Front, sloping desk and roof of a robot's control cabinet, to keep dripping water off the electronics; 20 a year. Measured from the cabinet's front foot, the side plates' outline rises to z 365, slopes to (178, 582) and runs level to the back at x 358; their inner faces are 456 mm apart. A door with M4 screws at y 0, ±198 and 148 mm above and below z 185, and at y ±198 on that height, seals on a gasket with an aperture of 370 × 270 mm. The desk's cover seals round 390 × 220 mm, centred on the slope, with M4 at 119 mm up and down the slope and 0, ±95, ±190 across, and at ±205 across on its middle. The front takes an M12 socket at (y −205, z 13); the roof an M8 mast screw at (306, 0) and an M12 aerial at (241, −40).

Three faces in one folded sheet leave no seam at the two bends, over which the water runs. It takes two bends, of about 39° and 51°, in 2 mm DC01, which folds cleanly and is welded to the side plates.

The two openings match the gaskets' apertures, with 10 mm corners. On the slope, 281 mm long, that leaves about 30 mm of flat sheet above and below the opening, enough for the gasket and the screws clear of the bends.

Both covers are screwed on from outside, and 2 mm of steel holds too little thread. The 20 screw holes are therefore 5.4 mm, for clinch nuts pressed in from behind; these are drilled to size, not left to the laser. The mast gets a 9 mm hole, the socket and the aerial 12.5 mm. Water that stands on the level roof or runs down the mast's open slots would creep under a bare foot and drip through the mast's hole. The foot is therefore set on an unbroken bead of neutral-curing silicone, laid on the finished coat close round the hole: the mast's solid core is 16 mm across, which leaves at least 3.5 mm to seal on all round. The bead is laid afresh whenever the mast comes off. The hood is coated after welding.

The part in CadQuery (millimetres):

```python
"""Tower hood, in the robot's coordinates: the cabinet's front foot lies at x -898, z 380."""

import math

import cadquery as cq

CLEAR = {3: 3.4, 4: 4.5, 5: 5.5, 6: 6.6, 8: 9}
CLINCH_HOLE = {4: 5.4, 6: 8.7}
HULL_TOP = 380
TOWER_X, TOWER_Y, TOWER_TOP, TOWER_T = (-898, -540), 230, 962, 2
TOWER_KNEE, TOWER_BROW = 745, -720
TOWER = [(TOWER_X[0], HULL_TOP), (TOWER_X[0], TOWER_KNEE), (TOWER_BROW, TOWER_TOP), (TOWER_X[1], TOWER_TOP), (TOWER_X[1], HULL_TOP)]
DOOR_W = 420
DOOR_H = 320
DOOR_Z = 565
DOOR_SCREWS = [(y, DOOR_Z + z) for y in (-198, 0, 198) for z in (-148, 0, 148) if y or z]
SERVICE_Y, SERVICE_Z = -205, 393
FASCIA_OPENING = (220, 390)
FASCIA_SCREWS = [(u, v) for u in (-119, 119) for v in (-190, -95, 0, 95, 190)] + [(0, -205), (0, 205)]
DOOR_OPENING = (DOOR_W - 50, DOOR_H - 50)
AERIAL_HOLE = 12.5
MAST_X = -592
WHIP_X = -657
WHIP_Y = -40


def window(size, centre, screws):
    """A rounded opening with the clinch holes round it."""
    return (
        cq.Sketch()
        .push([centre])
        .rect(*size)
        .reset()
        .vertices()
        .fillet(10)
        .reset()
        .push(screws)
        .circle(CLINCH_HOLE[4] / 2)
        .reset()
    )


def bend(x, z):
    """Selects the edge along y through the point of the section."""
    return cq.selectors.NearestToPointSelector((x, 0, z))


BROW = cq.Vector(TOWER_BROW - TOWER_X[0], 0, TOWER_TOP - TOWER_KNEE)
CONSOLE = cq.Plane(
    origin=cq.Vector(TOWER_X[0], 0, TOWER_KNEE) + BROW * 0.5,
    xDir=BROW,
    normal=BROW.cross(cq.Vector(0, 1, 0)),
)
TOWER_IN = TOWER_Y - TOWER_T

# the inside corners of the folded sheet
SLOPE = math.atan2(BROW.z, BROW.x)
KNEE_IN = (TOWER_X[0] + TOWER_T, TOWER_KNEE - TOWER_T * math.tan((math.pi / 2 - SLOPE) / 2))
BROW_IN = (TOWER_BROW + TOWER_T * math.tan(SLOPE / 2), TOWER_TOP - TOWER_T)
INSIDE = [(TOWER_X[1], TOWER_TOP - TOWER_T), BROW_IN, KNEE_IN, (TOWER_X[0] + TOWER_T, HULL_TOP)]

hood = cq.Workplane("XZ").polyline(TOWER[:4] + INSIDE).close().extrude(TOWER_IN, both=True)
for corner in TOWER[1:3]:
    hood = hood.edges("|Y").edges(bend(*corner)).fillet(2 * TOWER_T)
for corner in (KNEE_IN, BROW_IN):
    hood = hood.edges("|Y").edges(bend(*corner)).fillet(TOWER_T)

# door and service hole
hood = (
    hood.copyWorkplane(cq.Workplane("YZ", origin=(TOWER_X[0], 0, 0)))
    .placeSketch(window(DOOR_OPENING, (0, DOOR_Z), DOOR_SCREWS))
    .cutBlind(TOWER_T)
)
hood = (
    hood.copyWorkplane(cq.Workplane("YZ", origin=(TOWER_X[0], 0, 0)))
    .pushPoints([(SERVICE_Y, SERVICE_Z)])
    .circle(12.5 / 2)
    .cutBlind(TOWER_T)
)

# fascia
hood = (
    hood.copyWorkplane(cq.Workplane(CONSOLE))
    .placeSketch(window(FASCIA_OPENING, (0, 0), FASCIA_SCREWS))
    .cutBlind(-TOWER_T)
)

# roof
hood = (
    hood.copyWorkplane(cq.Workplane("XY", origin=(0, 0, TOWER_TOP)))
    .pushPoints([(MAST_X, 0)])
    .circle(CLEAR[8] / 2)  # the mast's foot is set on a bead of sealant close round it
    .pushPoints([(WHIP_X, WHIP_Y)])
    .circle(AERIAL_HOLE / 2)
    .cutBlind(-TOWER_T)
)

result = hood
```
